Two upright pivots a year are needed for the steering cranks of a model car that drives into ponds. Each stands on a chassis plate with a 3.4 mm hole and is tied at its top, 35.5 mm above the plate, to a 2 mm thick nylon (PA12) brace with a 3.4 mm hole; the crank's hub has a 5.2 mm bore and fills the height from 1.6 to 35.3 mm. If one wheel jams, the servo pushes the crank sideways with 63 N at 7.6 mm above the plate, and the wheel's rod adds 60 N in the same direction at 26.5 mm.

Held at both ends, the post is a beam, and the jammed wheel is its worst case. The brace takes (63 × 7.6 + 60 × 26.5) / 35.5 = 58 N. The moment at 26.5 mm is 58 × 9 = 522 N mm, which gives 49 MPa even in a 5 mm section with a 3 mm hole. Aluminium 6061-T6 bears that easily, and stands fresh water without a coating.

I turn it in one piece, 5 mm in diameter, for 0.2 mm of clearance in the crank. A foot 8 mm across and 1.5 mm high spreads the load on the plate and carries the crank above it.

Both ends are tapped M3, 7.5 mm deep. The drilled holes stop 9 mm in, so the middle stays solid. At 35.5 mm the post is 0.2 mm taller than the crank's hub, so the brace clears it, but the brace's screw must not be driven hard. The post's chamfered end is 4.4 mm across and meets the nylon round a 3.4 mm hole, on only 6.1 mm². At 0.1 N m the screw pulls with about 170 N, which makes 27 MPa, and the nylon bears that. At 0.5 N m it would be about 136 MPa, and the post would sink in until the brace gripped the crank. So the screw gets 0.1 N m, and thread locker to keep it there.

CAD program (CadQuery, mm):

```python
"""Steering post."""

import cadquery as cq

CHASSIS_Z = 57
DIFF_Z = 76
INNER_POST = (27.5, 9.5, 16.5)
POST_D = 5
POST_FLANGE = 1.5
POST_H = DIFF_Z + INNER_POST[2] - CHASSIS_Z


def disc(d, z0, z1):
    return cq.Workplane("XY", origin=(0, 0, z0)).circle(d / 2).extrude(z1 - z0)


def turned(profile):
    """Revolves (radius, z) corners about z."""
    return cq.Workplane("XZ").polyline(profile).close().revolve(360, (0, 0, 0), (0, 1, 0))


STEERING_POST = [(0, 0), (4, 0), (4, POST_FLANGE), (POST_D / 2, POST_FLANGE), (POST_D / 2, POST_H - 0.3), (POST_D / 2 - 0.3, POST_H), (0, POST_H)]
POST_TAP = 7.5

post = turned(STEERING_POST)
for z, way in ((0, 1), (POST_H, -1)):
    post = post.cut(disc(3, z, z + way * POST_TAP))
    post = post.cut(disc(2.5, z, z + way * (POST_TAP + 1.5)))

result = post
```
